Design the top and both sides of a hood over the power electronics on a crawler's deck.

- Datum: hull middle, on the deck; x forward, z up.
- End walls, 2 mm steel: the rear one slopes from x = −305 at the deck to −225 at z = 196, the front one, two cheeks with 580 mm open between them, from 420 to 265. Their side edges are 1,318 mm apart at the deck and 1,190 mm at the top. They carry the hood's screws.
- Inside: an inverter 183 mm high, and a charger whose display (x = 100 to 170, z = 68 to 104) must be read from the right and two of whose four cables come out on that side.
- Right side: a socket with a 44 mm body and two screws 62 mm apart, at x = −150, 95 mm up the slope.
- Left side: a stop button for a 22 mm hole, at x = 180, 150 mm up.
- Load: its own weight; it is lifted off for service.
- 30 a year.

Top and sides come from one 2 mm DC01 sheet, laser-cut and bent twice by 71.7°. Welding three panels would put two long seams on the most visible edges and pull thin sheet out of flat. DC01 bends cleanly and takes paint well.

The flat top lies at 196 mm, 13 mm above the inverter. The sides follow the end walls' slopes and run 1 mm past them at each end, which gives the weld an edge to sit on. At the deck a side is 727 mm long, at the top 492.

A slanted window in the right side spans x = 62 to 233 and shows the whole display. Two of the charger's cables leave through it as well, and on a vibrating crawler a bare laser-cut edge would chafe them through. A rubber U strip, about 480 mm long, is therefore glued round the edge after painting. Its walls are 2 mm thick, as the charger comes within 3 mm of the sheet. The window's corners have a radius of 25 mm, which the strip follows in one piece; round 4 mm it would buckle and gape. Beside the window are a 46 mm hole and two 3.3 mm pilots for the socket. The left side has a 22.3 mm hole for the stop button and an opening of 175 × 110 mm. The piece weighs about 12.6 kg.

The part in build123d (millimetres):

```python
"""Cover."""

import math
from functools import cache
from types import SimpleNamespace
from build123d import *

DECK_Z = 490
SIDES = {"right": -1, "left": 1}
COVER_X, COVER_TOP_X, COVER_HALF, COVER_TOP_HALF, COVER_H, COVER_T = (-305, 420), (-225, 265), 660, 595, 198, 2
PITCH = {3: 0.5, 4: 0.7, 5: 0.8, 6: 1, 8: 1.25, 10: 1.5, 12: 1.75, 16: 2, 20: 2.5, 24: 3}
TAPPING_PILOT = 3.3
CUT = Mode.SUBTRACT
WAYS = {"+x": (1, 0, 0), "-x": (-1, 0, 0), "+y": (0, 1, 0), "-y": (0, -1, 0), "+z": (0, 0, 1), "-z": (0, 0, -1)}


def facing(way, x=0, y=0, z=0):
    """A place whose z looks that way. Its x, y are the piece's x, y for "+z"; x, z for "-y"; y, z for "+x"."""
    return Plane(origin=(x, y, z), x_dir=(0, 1, 0) if way[1] == "x" else (1, 0, 0), z_dir=WAYS[way]).location


def rectangle(x0, x1, y0, y1, r=0):
    return [(x0, y0, r), (x1, y0, r), (x1, y1, r), (x0, y1, r)]


def outline(points):
    """A face through corners (x, y), (x, y, radius) or (x, y, -chamfer); a number gives a disc of that diameter."""
    if not isinstance(points, list):
        return Face(Wire.make_circle(points / 2))
    spots, runs = [Vector(*q[:2]) for q in points], []
    for k, (at, corner) in enumerate(zip(spots, points)):
        size = corner[2] if len(corner) > 2 else 0
        back, on = (spots[k - 1] - at).normalized(), (spots[(k + 1) % len(spots)] - at).normalized()
        half = math.radians(back.get_angle(on)) / 2
        leg = size / math.tan(half) if size > 0 else -size
        runs.append((at + back * leg, at + (back + on).normalized() * (size / math.sin(half) - size) if size > 0 else None, at + on * leg))
    edges = []
    for (start, crown, end), following in zip(runs, runs[1:] + runs[:1]):
        if crown is not None:
            edges.append(Edge.make_three_point_arc(start, crown, end))
        elif (end - start).length > 1e-6:
            edges.append(Edge.make_line(start, end))
        if (following[0] - end).length > 1e-6:
            edges.append(Edge.make_line(end, following[0]))
    face = Face(Wire(edges))
    return face if face.normal_at().Z > 0 else -face


def slab(points, low, high, place=Pos(), edge=0):
    """An outline extruded from low to high along the place's z; edge rounds the rim at high."""
    solid = Solid.extrude(Pos(0, 0, low) * outline(points), (0, 0, high - low))
    return place * (solid.fillet(edge, solid.edges().group_by(Axis.Z)[-1 if high > low else 0]) if edge else solid)


def prism(points, low, high, places=Pos(), mode=Mode.ADD, edge=0):
    solid = slab(points, low, high, edge=edge)
    add([place * solid for place in (places if isinstance(places, list) else [places])], mode=mode)


def half_section(profile):
    return outline([(q[0] / 2, *q[1:]) for q in profile])


def round_body(profile, place=Pos()):
    """A profile of corners (diameter, z) revolved about the place's z."""
    return place * Solid.revolve(Rot(90, 0, 0) * half_section(profile), 360, Axis.Z)


def note(p, kind, **sizes):
    p.features.append(SimpleNamespace(kind=kind, **sizes))


def drill(p, places, d, depth, blind=False, tap=0, ream=False, sink=0, above=0, point=0.182):
    """Holes down from each place. tap: the thread's depth; sink: a countersink's diameter; above: how far a rough face may stand over the place; point: the cone's height, in diameters."""
    core = round(d - PITCH[d], 1) if tap else d
    steps = [(0, above), (max(d, sink), above)] + ([(sink, 0)] if sink and above else []) + ([(d, (d - sink) / 2)] if sink else [])
    steps += [(d, -tap), (core, -tap), (core, -depth)] if tap and blind else [(d, -depth)]
    bit = round_body(steps + [(0, -depth - core * point * blind)])
    add([place * bit for place in places], mode=CUT)
    for place in places:
        note(p, "hole", place=place, d=d, core=core, depth=depth, blind=blind, tap=tap, ream=ream, sink=sink, above=above)


def sheet(p, t, points, place=Pos()):
    """The panel of a sheet that stays flat; the metal lies from z = 0 to t of the place."""
    prism(points, 0, t, place)
    p.features, p.panels = [], [SimpleNamespace(t=t, points=points, place=place, parent=None)]
    return p.panels[0]


def fold(p, parent, a, b, angle, points=0, radius=0):
    """A flange on the edge a to b, which has it on its left. points: its flat length, its outline (x from a along the bend), or a function of its place that gives this."""
    t, width = parent.t, math.dist(a, b)
    radius = radius or t
    edge = Pos(*a) * Rot(0, 0, math.degrees(math.atan2(b[1] - a[1], b[0] - a[0])))
    axis = t + radius if angle > 0 else -radius
    root = Face(Wire.make_polygon([(0, 0, 0), (width, 0, 0), (width, 0, t), (0, 0, t)]))
    add(parent.place * edge * Solid.revolve(root, abs(angle), Axis((0, 0, axis), (math.copysign(1, angle), 0, 0))))
    place = parent.place * edge * Pos(0, 0, axis) * Rot(angle, 0, 0) * Pos(0, 0, -axis)
    points = points(place) if callable(points) else points if isinstance(points, list) or not points else rectangle(0, width, 0, points)
    if points:
        prism(points, 0, t, place)
    p.panels.append(SimpleNamespace(t=t, points=points, place=place, parent=parent, edge=edge, width=width, angle=angle, radius=radius))
    return p.panels[-1]


def seen_from(place, points):
    """Corners (x, y, z, radius) of the piece in a panel's own x and y."""
    return [(*tuple((place.inverse() * Pos(*q[:3])).position)[:2], *q[3:]) for q in points]


def finished(p):
    """The builder's part, with the record of its features that the machine programs read."""
    part = p.part
    part.record = Record(p.features, p.panels, None)
    return part


class Record:
    """Features, sheet panels and turned profile of a piece; all its copies share one."""

    def __init__(self, features, panels, profile):
        self.features, self.panels, self.profile = features, panels, profile

    def __deepcopy__(self, memo):
        return self


def fitting_screws(place, span):
    return [place * Pos(x, 0) for x in (-span / 2, span / 2)]


COVER_WINDOW = (62, 240, 46, 140)


def cover_side(side):
    """A place on the outside of the sloping side, at the deck's level and x = 0."""
    lean = math.degrees(math.atan2(COVER_HALF - COVER_TOP_HALF, COVER_H - COVER_T))
    return Pos(0, side * COVER_HALF, DECK_Z) * Rot(side * lean, 0, 0) * facing("+y" if side > 0 else "-y") * Pos(0, 0, COVER_T)


COVER_SOCKET = cover_side(-1) * Pos(-150, 95)
COVER_STOP = cover_side(1) * Pos(180, -150)


@cache
def make_cover():
    """Top and both sides; the back and the two cheeks are welded in. z = 0 is the ground, 490 below the deck."""
    t, h = COVER_T, COVER_H - COVER_T
    (rear, front), (top_rear, top_front) = ((x0 - 1, x1 + 1) for x0, x1 in (COVER_X, COVER_TOP_X))
    angle = math.atan2(h, COVER_HALF - COVER_TOP_HALF)
    half = COVER_TOP_HALF - t * math.tan(angle / 2)
    with BuildPart() as p:
        top = sheet(p, t, rectangle(top_rear, top_front, -half, half), Pos(0, 0, DECK_Z + h))
        for side in SIDES.values():
            hem = [(x, side * COVER_HALF, DECK_Z) for x in (front, rear)[::side]]
            fold(p, top, *[(x, side * half) for x in (top_rear, top_front)[::side]], -math.degrees(angle), lambda place: [(0, 0), (top_front - top_rear, 0), *seen_from(place, hem)])
        a, b, low, high = COVER_WINDOW
        # a rubber U strip, glued on after painting, guards the charger's cables from this edge and follows its corners
        prism([(a, low, 25), (b - 22, low, 25), (b, high, 25), (a, high, 25)], -t - 1, 1, cover_side(-1), CUT)
        prism(rectangle(-215, -40, -150, -40, 25), -t - 1, 1, cover_side(1), CUT)
        drill(p, [COVER_SOCKET], 46, t)
        drill(p, [COVER_STOP], 22.3, t)
        drill(p, fitting_screws(COVER_SOCKET, 62), TAPPING_PILOT, t)
    return finished(p)


result = make_cover()
```
